One part joins one end of a laser cutter's gantry to its floor rail; 40 a year. From its centre, x along travel and y outboard: below, two guide blocks sit at x ±280, y 45, each with M8 threads on 40 x 40 mm. Above, a welded riser 310 mm long and 292 wide stands at x −80; keys must reach its bolts from below at x −130 and −30, y ±90. A rack drive comes down from above at x 190, y −81.8, with a 68 mm pinion and M10 screws on a 156 mm square; its adjusting block needs M6 at x 170 and 210, y −193.8. Absorbers meet its ends at x ±370, y 180, with up to 8 kN each. The gantry's beam lies on the riser, its middle 288 mm above the plate's. Bellows hoods, an outboard skirt, pinion guard, oil block and rack brush also fasten to it. It carries 3.5 kN and 4.3 kN of drive force, among slag dust.

The plate ties guides, riser and drive together, and must be weldable and flat. I take S235, plasma-cut to 740 x 420 mm from 30 mm plate, then milled and ground to 24 mm. The top is ground first; the underside is ground and the holes are made after the riser is welded on, so weld distortion does not reach the guide blocks.

- Length follows from the absorbers. Half the width, 210 mm, takes in the adjusting block's screws at 193.8.
- Without help from the riser, 3.5 kN at x −80 gives 3,500 x 200 x 360 / 560 = 450 N m between the blocks. With two key holes in the section that is about 13 MPa. A stop on an absorber adds more: 8,000 x 0.288 = 2,300 N m tilts the riser, and 360 / 560 of it, 1,480 N m, bends the plate. Together 1,930 N m give about 54 MPa, against a yield point of 225 MPa; the 4.3 kN of drive force gives less.
- 24 mm also gives the drive's M10 screws a full thread without nuts.
- A 90 mm opening lets the drive go in with its pinion on.
- Four 25 mm holes pass the key to the riser's bolts.
- The skirt's M6 threads are in the outboard edge; the oil block's M4 threads are blind, from below.

The part in CadQuery (millimetres):

```python
"""Far truck plate."""

from itertools import product as pairs
import cadquery as cq

PITCH = {3: 0.5, 4: 0.7, 5: 0.8, 6: 1, 8: 1.25, 10: 1.5, 12: 1.75, 20: 2.5}
CLEAR = {3: 3.4, 4: 4.5, 5: 5.5, 6: 6.6, 8: 9, 10: 11, 12: 13.5, 20: 22}


def row(count, pitch, middle=0):
    return [middle + (k - (count - 1) / 2) * pitch for k in range(count)]


def grid(xs, ys):
    return list(pairs(xs, ys))


FRAME_SCREW_YS = (-80, 80)
GUIDES = {30: (28, 26, 8, 80, 12, 60, 98, 45, 8, 40, 40), 25: (23, 22, 6, 60, 9, 48, 84, 40, 6, 35, 35), 20: (20, 17.5, 5, 60, 8.5, 44, 78, 30, 5, 32, 36)}
Y_GUIDE_Y = 45
RACK_LINE = -50
MESH = 31.8
TRUCK_L = 740
TRUCK_W = 420
TRUCK_T = 24
Y_BLOCK_XS = (-280, 280)
Y_DRIVE = (190, RACK_LINE - MESH)
HOOD_LAP = 40
SKIRT_SCREW_XS = row(3, 320)
RISER_X = -80
BEAM_BOLTS = ((-50, 50), (-90, 90))
DRIVE_SCREW = 78
JACK_Y = -112
JACK_SCREW_XS = (-20, 20)
PINION_GUARD_SCREWS = grid((-25, 25), [-54])
BAR_SCREWS = grid((-35, 35), [0])
TRUCK_BAR = (30, -150)
BRUSH_ALONG = 115
BRUSH_FROM_AXIS = 26


def blind_threads(body, size, plane, spots, depth):
    """Tapped to depth, with the core hole two pitches deeper."""
    core = round(size - PITCH[size] + 0.01, 1)
    return (
        body.copyWorkplane(plane)
        .pushPoints(spots).circle(size / 2).cutBlind(depth)
        .pushPoints(spots).circle(core / 2).cutBlind(depth + 2 * PITCH[size])
    )


def block_holes(size, middles):
    """(along, across) of the screws in guide blocks at these places along their rail."""
    return [(along, across) for middle in middles for along in row(2, GUIDES[size][10], middle) for across in row(2, GUIDES[size][9])]


def square(half):
    return grid((-half, half), (-half, half))


TRUCK_TOP = TRUCK_T / 2
HOOD_SCREW_X = TRUCK_L / 2 - HOOD_LAP / 2


def drive_seat(body, at, brush):
    """Opening and threads for a reducer plate, its jack block, the pinion's guard and the oil brush, in a plate whose top is at this place; the rack lies toward +y."""
    return (
        body.copyWorkplane(cq.Workplane("XY", origin=at))
        .pushPoints([(0, 0)]).hole(90)
        .pushPoints(square(DRIVE_SCREW)).hole(10)
        .pushPoints(grid(JACK_SCREW_XS, [JACK_Y])).hole(6)
        .pushPoints(PINION_GUARD_SCREWS).hole(5)
        .pushPoints([(brush, BRUSH_FROM_AXIS)]).hole(8)
    )


truck = (
    cq.Workplane("XY")
    .box(TRUCK_L, TRUCK_W, TRUCK_T)
    .edges("|Z").fillet(6)
    .copyWorkplane(cq.Workplane("XY", origin=(0, 0, TRUCK_TOP)))
    .pushPoints([(x, Y_GUIDE_Y + y) for x, y in block_holes(30, Y_BLOCK_XS)]).hole(CLEAR[8])
    .pushPoints([(RISER_X + x, y) for x, y in pairs(*BEAM_BOLTS)]).hole(25)  # lets the key reach the beam's bolts
    .pushPoints(grid((-HOOD_SCREW_X, HOOD_SCREW_X), FRAME_SCREW_YS)).hole(6)
)
truck = drive_seat(truck, (*Y_DRIVE, TRUCK_TOP), -BRUSH_ALONG)
truck = blind_threads(truck, 4, cq.Workplane("XY", origin=(*TRUCK_BAR, -TRUCK_TOP)), BAR_SCREWS, 12)
truck = blind_threads(truck, 6, cq.Workplane("XZ", origin=(0, TRUCK_W / 2, 0)), grid(SKIRT_SCREW_XS, [0]), 12)

result = truck
```
